- Top closure of a hydraulic cylinder. It holds 60 bar, guides and seals the ram, and closes the oil tank round the barrel.
- Datum: the barrel's end face; heights up.
- Barrel: 35 bore. Its end is 41.9 in diameter for 12 mm and has a 2 mm O-ring in a 38.8 groove; below that, M45 x 1.5 from -12 to -34.
- Tank tube: 68 bore, 73 outside, top edge at 10. A gasket, 4.8 thick when free, lies on it and wants about a sixth of squeeze.
- A filler boss on the right reaches in to radius 30, up to -37.
- Ram: 27.9 diameter, chromed. Seal: 27.5 x 2.5 O-ring; wiper: 28 x 35 x 4.
- Ram spring: round the ram inside the barrel, 2.4 wire, 33.8 outside. Its upper end bears on the cap with up to 150 N.
- Moving parts come down to 86.
- Air collects at the barrel's top and must be let out.
- Rain and dirt; 3,000 a year.

At 60 bar the oil pushes on the ring between the 42 mm seal bore and the ram, 774 mm², with 4.6 kN. A 15 mm length of M45 x 1.5 thread holds that easily. The cap is turned from C45, with thread, seal bore, rod bore and groove in one chucking, so that the ram runs true to the barrel.

It screws down until its inner roof meets the barrel's end. That fixes its flange at 14, which leaves the gasket 4 mm, a squeeze of a sixth however hard the cap is tightened. A 67.6 mm spigot centres the tank tube.

The rod bore is 28 mm. Its groove, 32.3 mm across, squeezes the O-ring by 0.3 mm, and a 35 mm recess on top holds the wiper.

A 2 mm hole rises from the roof, between ram and barrel wall, to a cross hole tapped M6 for a bleed screw. In a plain roof the ram spring could cover its mouth: the hole spans radii 15.3 to 17.3, and the spring's end coil spans 15.1 to 17.5 once it slides 0.6 mm out to the barrel wall. So the roof has a ring groove 1 mm deep, 32 mm inside and 35 mm outside. On the far side the coil then leaves 1.2 mm of the groove's width open, where the air enters and runs round to the hole. The spring still bears on the 2 mm of roof inside the groove. Two 6 mm holes on top take a pin spanner, so the cap can stay round.

The part in OpenSCAD (millimetres):

```openscad
/*
Cap. Its origin is the middle of its lower end; the barrel's end face, the brief's datum, lies at z = 30.

JACKET_TOP, CAP_TOP and CAP_Z are heights above the floor.
*/

$fn = 96;
eps = 0.01;

EDGE = 0.5;  // the bleed's cross hole, without its point, stops this far short of the rising hole's axis
COARSE = 1.5;  // thread pitches
FINE = 1;
RELIEF = 3;  // width of a thread's relief groove
TIP = tan(31);
JACKET_D = 73;
JACKET_TOP = 744;
GASKET_T = 4;
BARREL_D = 45;

CAP_TOP = 772;
CAP_PIN_D = 6;
CAP_PIN_R = 27;
CAP_Z = 704;
CAP_SKIRT_D = 58;
CAP_SPIGOT_D = 67.6;
CAP_SPIGOT_L = 8;
CAP_THREAD_L = 15;
CAP_BORE = 42;
CAP_ROOF = 30;
CAP_L = CAP_TOP - CAP_Z;
CAP_SHOULDER = JACKET_TOP + GASKET_T - CAP_Z;

ROD_GROOVE_D = 32.3;
ROD_GROOVE_W = 3.4;
ROD_GROOVE_Z = 55;
ROD_WIPER_D = 35;
WIPER_H = 4;

// lets the air out from under the cap's roof
BLEED_D = 2;
BLEED_R = 16.3;
BLEED_Z = 49;
BLEED_THREAD = 6;
BLEED_TAP = 10;
BLEED_DEPTH = 13;

// leads the air past the ram spring's end coil to the bleed's rising hole
AIR_GROOVE_ID = 32;
AIR_GROOVE_OD = 35;
AIR_GROOVE_H = 1;

RAM_BORE = 28;

spigot = CAP_SHOULDER - CAP_SPIGOT_L;
relief = CAP_THREAD_L + RELIEF;

// The outline that is revolved about z, from [diameter, z] points.
module half_section(points) {
    polygon([for (p = points) [p[0] / 2, p[1]]]);
}

// A blind hole along z, with the drill's point.
module drilled(d, depth) {
    rotate_extrude()
        half_section([[0, -eps], [d, -eps], [d, depth], [0, depth + d / 2 * TIP]]);
}

module body() {
    rotate_extrude()
        half_section([
            [0, 0], [CAP_SKIRT_D - 2, 0], [CAP_SKIRT_D, 1],
            [CAP_SKIRT_D, spigot - 4], [CAP_SPIGOT_D, spigot], [CAP_SPIGOT_D, CAP_SHOULDER],
            [JACKET_D, CAP_SHOULDER], [JACKET_D, CAP_L - 1], [JACKET_D - 2, CAP_L], [0, CAP_L],
        ]);
}

module bore() {
    rotate_extrude()
        half_section([
            [0, -eps], [BARREL_D, -eps], [BARREL_D, relief], [BARREL_D - COARSE, relief],
            [CAP_BORE, relief + 2], [CAP_BORE, CAP_ROOF],
            [AIR_GROOVE_OD, CAP_ROOF], [AIR_GROOVE_OD, CAP_ROOF + AIR_GROOVE_H],
            [AIR_GROOVE_ID, CAP_ROOF + AIR_GROOVE_H], [AIR_GROOVE_ID, CAP_ROOF], [0, CAP_ROOF],
        ]);
}

module groove() {
    translate([0, 0, ROD_GROOVE_Z])
        cylinder(d = ROD_GROOVE_D, h = ROD_GROOVE_W);
}

module bleed() {
    translate([0, BLEED_R, CAP_ROOF])
        drilled(BLEED_D, BLEED_Z - CAP_ROOF + BLEED_D);

    translate([0, JACKET_D / 2, BLEED_Z])
        rotate([90, 0, 0]) {
            drilled(BLEED_D, JACKET_D / 2 - BLEED_R - EDGE);
            drilled(BLEED_THREAD - FINE, BLEED_DEPTH);
            translate([0, 0, -eps])
                cylinder(d = BLEED_THREAD, h = BLEED_TAP + eps);
        }
}

difference() {
    body();
    bore();

    translate([0, 0, CAP_ROOF - 1])
        cylinder(d = RAM_BORE, h = CAP_L - CAP_ROOF + 2);
    translate([0, 0, CAP_L - WIPER_H])
        cylinder(d = ROD_WIPER_D, h = WIPER_H + eps);
    groove();

    // for a pin spanner
    for (x = [-CAP_PIN_R, CAP_PIN_R])
        translate([x, 0, CAP_L - CAP_PIN_D])
            cylinder(d = CAP_PIN_D, h = CAP_PIN_D + eps);

    bleed();
}
```
